The encoder at the back of a servo motor needs a lid that keeps out dust and water jets and carries the signal connector. Measure from the mouth face, on the shaft axis, z toward the closed end.

- Bracket: 54 mm spigot, 3.5 mm long, with an O-ring; a 2 mm dowel stands out 1.5 mm at (−27.8, −10.3).
- It has M2.5 threads, 5 mm deep, at (26.3, −15) and every 90°. It also earths the cover, through the bare joint face and the screws.
- Inside: a steel cup, 47 mm across and 16 deep, is bonded to the end at z = 21.5. Its 8 mm centre hole has a flat 3 mm off the axis, to face +x.
- Connector: seat at x = 31, centred on z = 11; nose 15.4 × 4 mm, long side across; plate 27 mm wide, from z = 1 to 15.4; M2 screws at y = ±11, reaching 3.5 mm in.

Keep within 60 mm square, the connector's side apart, and clear of M5 heads, 8.5 mm across, driven past (±24.75, ±24.75). 100 °C; 60,000 yearly.

A closed box with a raised seat on one side is a natural die-casting, here in A380. Only the mouth, the connector seat with its holes, and the dowel hole are machined; paint follows, with all of these and the four screw-head seats masked, as a coat there would jam the bore on the spigot and cut the cover off from earth.

The end is 2 mm thick, which makes the cover 23.5 mm long. The screws don't run the full length: their heads sit in corner notches at z = 16.5, so an M2.5 × 20 reaches 3.5 mm into the bracket. The wall is carried round behind each notch, which keeps the room closed. Corner channels clear the M5 heads, and the four lobes without screws are cored from the mouth.

A peg, 7.7 mm across with a flat, stands 1.5 mm from the ceiling. It centres the steel cup and turns it the right way for bonding.

The connector pad is milled flat at x = 31 for a gasket, with a 15.6 × 4.2 mm window. The dowel hole is 2.1 mm, so the cover slides on.

CAD program (build123d, mm):

```python
"""Encoder cover."""

import functools
import math
from build123d import *

SQUARE = 60
COVER_L = 23.5
CHANNEL, CHANNEL_R, EDGE_R = 20, 4.75, 1.5  # a channel's walls from the middle, its root radius, its edges
COVER_CHANNEL, COVER_EDGE_R, COVER_END_R = 19, 2.2, 1.5
DRAFT, CORE_DRAFT, PIN_DRAFT = 1, 3, 2.5
STOCK = 0.4  # on cast faces that are machined
CAST_R, ROOT_R = 1, 0.5  # inside corners of castings
LEAD_IN = 0.4
FAR = 45  # a radius beyond every corner
TIE_AT = (26.3, 16)
COVER_SCREW_AT = (26.3, -15)
COVER_SEAT, COVER_NOTCH = 16.5, (22.9, -11)
NOTCH_R = 3
SCREW_HOLE = 2.9
PITCH = {2: 0.4, 2.5: 0.45, 3: 0.5, 5: 0.8}
SPIGOT_D = 54
SPIGOT_L = 3.5
DOWEL_AT = (-27.8, -10.3)
DOWEL_D = 2
DOWEL_HOLE = 2.1
DOWEL_DEPTH = 3.5
DOWEL_BORED = 7
COVER_WALL, COVER_ROOM_R, SHIELD_PEG_PLAY, SHIELD_PEG_H = 2, 26.7, 0.3, 1.5
SHIELD_HOLE = 8
SHIELD_FLAT = 3
PAD_X, PAD_W, COVER_PAD_L = 31, 29, 15.8
SIGNAL_AT = 11
WINDOW_W, WINDOW_L, WINDOW_FLOOR = 4.2, 15.6, 22.5
RECEPTACLE_SCREW_Y = 11
RECEPTACLE_SCREW_D = 2
RECEPTACLE_TAPPED = 4.2


def polar(radius, angle):
    return radius * math.cos(math.radians(angle)), radius * math.sin(math.radians(angle))


def around(point, count):
    """A point, repeated evenly round the axis."""
    radius, angle = math.hypot(*point), math.degrees(math.atan2(point[1], point[0]))
    return [polar(radius, angle + 360 * k / count) for k in range(count)]


def slope(angle):
    return math.tan(math.radians(angle))


TIE_BOLTS = around(TIE_AT, 4)
COVER_SCREWS = around(COVER_SCREW_AT, 4)
BOTTOM = (Align.CENTER, Align.CENTER, Align.MIN)


def section(points):
    """Half a section through the axis, to revolve."""
    return Plane.XZ * Face(Wire.make_polygon([(r, z, 0) for r, z in points]))


def cut_away(profile, z):
    """The section of what a tool takes off between a profile and the level z."""
    return section([*profile, (profile[-1][0], z), (profile[0][0], z)])


def tapered(sketch, start, end, angle):
    """A sketch at the level start, drawn to the level end and narrowing on the way."""
    base = Plane((0, 0, start), z_dir=(0, 0, end - start))
    prisms = [Solid.extrude(Pos(0, 0, start) * face, (0, 0, end - start)) for face in sketch.faces()]
    return [prism.draft(prism.faces().sort_by(Axis.Z)[1:-1], base, angle) for prism in prisms]


def core_pins(points, small_d, tip, root):
    """Cast holes, small_d across at the level tip and widening toward the level root."""
    large = small_d / 2 + abs(root - tip) * slope(PIN_DRAFT)
    pin = Solid.revolve(section([(0, tip), (small_d / 2, tip), (large, root), (0, root)]), 360, Axis.Z)
    return [Pos(*point) * pin for point in points]


def tap_drill(d):
    return round(d - PITCH[d], 2)


def tapped_hole(d, depth):
    """The section of a blind tapped hole that runs from z = 0 toward -z, with the drill's point."""
    core, drilled = tap_drill(d) / 2, depth + 2 * PITCH[d]
    return section([(0, 0), (d / 2, 0), (d / 2, -depth), (core, -depth), (core, -drilled), (0, -drilled - core * slope(20))])


def dowel_hole(face, way, pressed=False):
    """A blind hole that runs from a joint face toward way (1 or -1): reamed where the dowel is pressed in, drilled where it slides."""
    r, depth = (DOWEL_D / 2, DOWEL_BORED) if pressed else (DOWEL_HOLE / 2, DOWEL_DEPTH)
    steps = [(0, 0), (r, 0), (r, depth), (0, depth + r * slope(31))]
    return Pos(*DOWEL_AT) * Solid.revolve(section([(x, face + way * z) for x, z in steps]), 360, Axis.Z)


def corner_cuts(corner, radius):
    """Four openings that run out through the body's corners, each from its rounded inner corner."""
    x, y = corner
    with BuildSketch() as cuts:
        with PolarLocations(0, 4), Locations((x + 8, y + math.copysign(8, y))):
            RectangleRounded(16, 16, radius)
    return cuts.sketch


def body_outline(screw_side=CHANNEL, edge_r=EDGE_R):
    with BuildSketch() as outline:
        Rectangle(SQUARE, SQUARE)
        add(corner_cuts((screw_side, CHANNEL), CHANNEL_R), mode=Mode.SUBTRACT)
        fillet([v for v in outline.vertices() if max(abs(v.X), abs(v.Y)) > SQUARE / 2 - 0.01], edge_r)
    return outline.sketch


def pad_outline():
    """The raised pad under a receptacle, as cast."""
    top = PAD_X + 2 * STOCK
    with BuildSketch() as pad:
        Polygon((top - 3, -PAD_W / 2 - 1.5), (top, -PAD_W / 2), (top, PAD_W / 2), (top - 3, PAD_W / 2 + 1.5), align=None)
    return pad.sketch


def pad_plane(z):
    """A receptacle's seat: its x runs along the motor, its z points outward."""
    return Plane((PAD_X, 0, z), x_dir=(0, 0, 1), z_dir=(1, 0, 0))


def pad_cuts(z):
    """What the mill takes off a pad: its face, the window and two M2 holes."""
    with BuildPart() as cuts:
        with Locations(pad_plane(z)):
            Box(SQUARE, SQUARE, 2, align=BOTTOM)
        with BuildSketch(pad_plane(z)):
            SlotOverall(WINDOW_L, WINDOW_W, rotation=90)
        extrude(amount=WINDOW_FLOOR - PAD_X)
        hole = revolve(tapped_hole(RECEPTACLE_SCREW_D, RECEPTACLE_TAPPED), Axis.Z, mode=Mode.PRIVATE)
        with Locations(pad_plane(z)), GridLocations(0, 2 * RECEPTACLE_SCREW_Y, 1, 2):
            add(hole)
    return cuts.part


COVER_CEILING = COVER_L - COVER_WALL
COVER_BORE = [(SPIGOT_D / 2 + LEAD_IN, 0), (SPIGOT_D / 2, 2 * LEAD_IN), (SPIGOT_D / 2, SPIGOT_L + 0.5), (COVER_ROOM_R - 1, SPIGOT_L + 0.5)]


def shield_peg(play, angle):
    """A round with a flat toward the angle; it sets which way the steel cup is turned."""
    with BuildSketch() as peg:
        Circle((SHIELD_HOLE - play) / 2)
        with PolarLocations(SHIELD_FLAT - play / 2, 1, angle):
            Rectangle(SHIELD_HOLE, SHIELD_HOLE, align=(Align.MIN, Align.CENTER), mode=Mode.SUBTRACT)
        fillet(peg.vertices().filter_by(lambda v: v.X * polar(1, angle)[0] + v.Y * polar(1, angle)[1] > SHIELD_FLAT - play), CAST_R)
    return peg.sketch


@functools.cache
def cover_casting():
    with BuildPart() as room:
        add(tapered(Face(Wire.make_circle(COVER_ROOM_R)), -STOCK, COVER_CEILING, 2 * DRAFT))
        fillet(room.edges().sort_by(Axis.Z)[-1], CAST_R)
        backing = corner_cuts((COVER_NOTCH[0] - COVER_WALL, COVER_NOTCH[1] + COVER_WALL), NOTCH_R + COVER_WALL)
        add(tapered(backing, COVER_L, COVER_SEAT - COVER_WALL, CORE_DRAFT), mode=Mode.SUBTRACT)
        add(tapered(shield_peg(SHIELD_PEG_PLAY, 0), COVER_CEILING, COVER_CEILING - SHIELD_PEG_H, 3 * CORE_DRAFT), mode=Mode.SUBTRACT)
    with BuildPart() as casting:
        add(tapered(body_outline(COVER_CHANNEL, COVER_EDGE_R), -STOCK, COVER_L, DRAFT))
        fillet(casting.edges().group_by(Axis.Z)[-1], COVER_END_R)
        add(tapered(pad_outline(), -STOCK, COVER_PAD_L, DRAFT))
        for notch in tapered(corner_cuts(COVER_NOTCH, NOTCH_R), COVER_L, COVER_SEAT, 2 * DRAFT):
            add(notch.fillet(ROOT_R, notch.edges().group_by(Axis.Z)[0]), mode=Mode.SUBTRACT)
        add(room.part, mode=Mode.SUBTRACT)
        add(core_pins(COVER_SCREWS, SCREW_HOLE - 0.2, COVER_SEAT, -STOCK), mode=Mode.SUBTRACT)
        for pin in core_pins(TIE_BOLTS, SCREW_HOLE, COVER_SEAT - 5, -STOCK):  # cores the other lobes
            add(pin.fillet(CAST_R, [pin.edges().sort_by(Axis.Z)[-1]]), mode=Mode.SUBTRACT)
    return casting.part


with BuildPart() as cover:
    add(cover_casting())
    revolve(cut_away([(FAR, 0), *COVER_BORE], -SPIGOT_L), Axis.Z, mode=Mode.SUBTRACT)
    add(pad_cuts(SIGNAL_AT), mode=Mode.SUBTRACT)
    add(dowel_hole(0, 1), mode=Mode.SUBTRACT)

result = cover.part
```
